A hinged lever must rise again after a pallet has pressed it down. Please design the spring that does it. Datum: the lever's 10 mm pin, with the pallet coming from the front.

The lever has a pocket 8 mm wide, open to the front and below. At rest the pocket's floor passes 7.6 mm behind the pin's axis and leans 52° forward from upright, reaching some 35 mm above the pin along the lever. The fixed holder offers a front edge 11 mm ahead of the pin and 16 mm below it.

From rest the lever swings 24° back and up to 35° forward. The spring must push it backward throughout. The lever weighs 0.19 kg, its weight at most 41 mm ahead of the pin. At rest an absorber pushes the other way with 525 N mm and has to win. Oil mist is present. 3,000 a year.

Folded, the lever's weight asks for at most 0.19 × 9.81 × 41 = 76 N mm; at rest the absorber allows up to 525. A torsion spring round the pin fits between the two.

It is bent from one length of 1.2 mm stainless 301 wire, which stands the oil mist without plating. As fitted, the coil has a mean radius of 7 mm and 3.3 turns at 1.4 mm pitch, so it is under 6 mm wide in the 8 mm pocket. Its rate is 190,000 × 1.2⁴ / (64 × 14 × 3.3) = about 130 N mm per radian.

Wound up by 45° when fitted, it gives about 105 N mm at rest, 50 with the lever back and 185 fully folded. The wire then sees about 1,100 MPa.

The front leg slopes to the holder's edge and hooks 3.5 mm down over it. The back leg, 24 mm long, lies along the pocket's floor. The legs push the coil against the pin, so it is drawn slightly off centre.

The part in CadQuery (millimetres):

```python
"""Lever spring. Wound about z; x runs to the rear and y up.

The origin is the coil's centre, 1.2 mm ahead of the pin's axis and 0.7 mm above it.
Drawn as fitted, with the lever at rest and the spring already wound up by 45 degrees.
Bend it with the back leg 45 degrees further back: 3.17 turns at a mean radius of 7.3 mm.
"""

import math
import cadquery as cq

HOLDER_FRONT = -31
BASE_T = 10
PIVOT_Y = -20
PIVOT_H = 26
LEAN = 33
POCKET_FLOOR = 7.6
POCKET_SLOPE = 19
WIRE = 1.2
COIL_R = 7
COIL_PITCH = 1.4
COIL_TURNS = 3
COIL_AT = (-1.2, 0.7)  # its legs push the coil off centre, against the pin
HOOK_L = 3.5
HOOK_R = 1.8
BACK_LEG = 24


def polar(radius, angle):
    return radius * math.cos(math.radians(angle)), radius * math.sin(math.radians(angle))


def turned(point, angle):
    return polar(math.hypot(*point), math.degrees(math.atan2(point[1], point[0])) + angle)


def spring_path():
    """From the coil's centre: the hook's tip, the front leg's slope, the angle that the coil winds."""
    knee = (HOLDER_FRONT - PIVOT_Y - COIL_AT[0] - WIRE / 2 + HOOK_R, BASE_T - PIVOT_H - COIL_AT[1] - 0.1)
    slope = math.degrees(math.atan2(-knee[1], -knee[0]) - math.asin((COIL_R + HOOK_R) / math.hypot(*knee)))
    floor = POCKET_FLOOR - turned(COIL_AT, -LEAN - POCKET_SLOPE)[0]
    back = 90 + LEAN + POCKET_SLOPE - math.degrees(math.asin((floor - WIRE / 2 - COIL_R) / BACK_LEG))
    return (knee[0] - HOOK_R, knee[1] - HOOK_L), slope, 360 * COIL_TURNS + back - slope


hook, slope, wound = spring_path()
rise = COIL_PITCH * wound / 360
coil_start = (*polar(COIL_R, slope - 90), 0)
coil_end = (*polar(COIL_R, slope - 90 + wound), rise)

knee = polar(HOOK_R, slope + 90)
front = (
    cq.Workplane("XY")
    .moveTo(*hook)
    .lineTo(hook[0], hook[1] + HOOK_L)
    .tangentArcPoint((HOOK_R + knee[0], knee[1]))
    .lineTo(*coil_start[:2])
)
front_leg = cq.Workplane(cq.Plane(origin=(*hook, 0), normal=(0, 1, 0))).circle(WIRE / 2).sweep(front)

helix = cq.Wire.makeHelix(COIL_PITCH, rise, COIL_R).rotate(cq.Vector(0, 0, 0), cq.Vector(0, 0, 1), slope - 90)
coil = (
    cq.Workplane(cq.Plane(origin=coil_start, normal=(*polar(1, slope), 0)))
    .circle(WIRE / 2)
    .sweep(cq.Workplane(obj=helix), isFrenet=True)
)

back_leg = (
    cq.Workplane(cq.Plane(origin=coil_end, normal=(*polar(1, slope + wound), 0)))
    .circle(WIRE / 2)
    .extrude(BACK_LEG)
)

result = front_leg.union(coil).union(back_leg)
```
